Users with wet gloves work an autoclave through its keypad. This part is the keypad's outer skin: it shows where the keys are, passes the finger's push to the switches and keeps water out of them.

Datum: middle of the keypad, level with the console's face; x right, y up, z outward.

- It lies in a recess of 219.6 x 98.6 mm, corners R10.3, glued to a clear foil whose top is at z = -0.3. It must end flush, apart from the keys.
- The foil is open under each key, 0.35 mm wider all round, and closed elsewhere.
- Keys: 18 mm at (82, -26); 13 mm at (49, 25) and (77, 25); 10 mm at (64, 5), with four outward arrows 11 mm from it, triangles drawn in 8.8 mm circles and then rounded to R1 at the corners.
- Switch stems, 3 mm across, end at z = 0.15. They move 0.25 mm at 2.6 N and may not be held down.
- Lamps, 3 mm: x = -78, y = 26, 18.5, 11, 3.5, -13, -20.5, -28. Display, 79 x 45 mm: (-15, 1).
- 2,000 a year.

Water must not reach the switches, so the skin runs unbroken over all eight keys and bends when pressed. The film is soft polyurethane (TPU) of about 80 Shore A: it can be embossed hot, and at 0.3 mm it just fills the recess above the foil. Polycarbonate of that thickness would flex over the large keys, but not well enough over the four arrows.

Each key is raised 0.6 mm, so that a gloved finger finds it. The flanks slope at 45° and keep the film's thickness, which leaves no thin ring where it flexes.

The raising also sets the gap to the switch. A key's underside lies at z = -0.3 + 0.6 = 0.3, and the stem ends at 0.15. The 0.15 mm between them keeps the switch from being held down. The finger then moves the key 0.15 + 0.25 = 0.4 mm.

In polycarbonate the arrows would be too stiff for that. Its bending stiffness is 2300 x 0.3³ / (12 x 0.86) = 6.0 N mm. Even a disc of 3.75 mm radius, clamped at its edge and large enough to hold an arrow's whole opening, takes 16π x 6.0 x 0.4 / 3.75² = 8.6 N to bend so far, on top of the switch's 2.6 N. Its edge then sees about 46 MPa, where polycarbonate yields near 60, so repeated presses would crack it and let water in. A thinner film wouldn't end flush.

The soft TPU has a modulus of about 10 MPa, and so a bending stiffness of only 10 x 0.3³ / (12 x 0.75) = 0.03 N mm. The stem's flat end keeps the film level, so only the ring round it bends. In the largest disc inside an arrow's opening, of only 2.55 mm radius, that ring is 1.05 mm wide and 12.7 mm round. It takes 12.7 x 12 x 0.03 x 0.4 / 1.05³ = 1.6 N to bend, and stretching about doubles that. With the switch's 2.6 N, an arrow needs some 6 N, which a gloved finger can give. The ring strains by some 40%, which TPU bears, as it tears only beyond 400%.

The film is opaque, so it is cut out over the seven lamps and the display. The clear foil beneath closes those windows. The outline of 219 x 98 mm leaves 0.3 mm at each side of the recess.

The model, in CadQuery:

```python
"""Key film, of soft TPU. The top layer, unbroken over the keys; each embossed key bends onto the switch under it.

z = 0 is the film's underside, 0.3 mm below the console's face.
"""

import cadquery as cq

FOIL_W, FOIL_H, FOIL_R, FOIL_T = 219, 98, 10, 0.3
DISPLAY_AT, DISPLAY_W, DISPLAY_H = (-15, 1), 79, 45
LAMP_D, LAMPS = 3, [(-78, y) for y in (26, 18.5, 11, 3.5, -13, -20.5, -28)]
MENU_AT = (64, 5)
ARROW_R = 11
ARROW_SIZE = 4.4
KEY_PLAY = 0.35
KEY_PROUD = 0.6
MODE_KEYS, START_KEY = [(49, 25), (77, 25)], (82, -26)
MENU_D, MODE_D, START_D = 10, 13, 18
ROUND_KEYS = [([START_KEY], START_D), (MODE_KEYS, MODE_D), ([MENU_AT], MENU_D)]


def key_relief(z):
    """The film's face at that height, with the keys raised on it, and all that lies under it."""
    more = KEY_PLAY + 0.4 * z
    relief = (
        cq.Workplane("XY", origin=(0, 0, -1))
        .rect(FOIL_W, FOIL_H)
        .extrude(1 + z)
        .edges("|Z")
        .fillet(FOIL_R)
    )
    for places, d in ROUND_KEYS:
        keys = (
            cq.Workplane("XY", origin=(0, 0, z))
            .pushPoints(places)
            .circle(d / 2 + more)
            .extrude(KEY_PROUD, taper=45)
        )
        relief = relief.union(keys)
    # Arrows that point away from the menu key, with corners of radius 1 + more
    arrows = (
        cq.Workplane("XY", origin=(*MENU_AT, z))
        .polarArray(ARROW_R, 0, 360, 4)
        .polygon(3, 2 * (ARROW_SIZE - 2))
        .offset2D(1 + more)
        .extrude(KEY_PROUD, taper=45)
    )
    return relief.union(arrows)


lamps = cq.Workplane("XY").pushPoints(LAMPS).circle(LAMP_D / 2).extrude(FOIL_T)
display = (
    cq.Workplane("XY")
    .center(*DISPLAY_AT)
    .rect(DISPLAY_W, DISPLAY_H)
    .extrude(FOIL_T)
    .edges("|Z")
    .fillet(2)
)

result = key_relief(FOIL_T).cut(key_relief(0)).cut(lamps).cut(display)
```
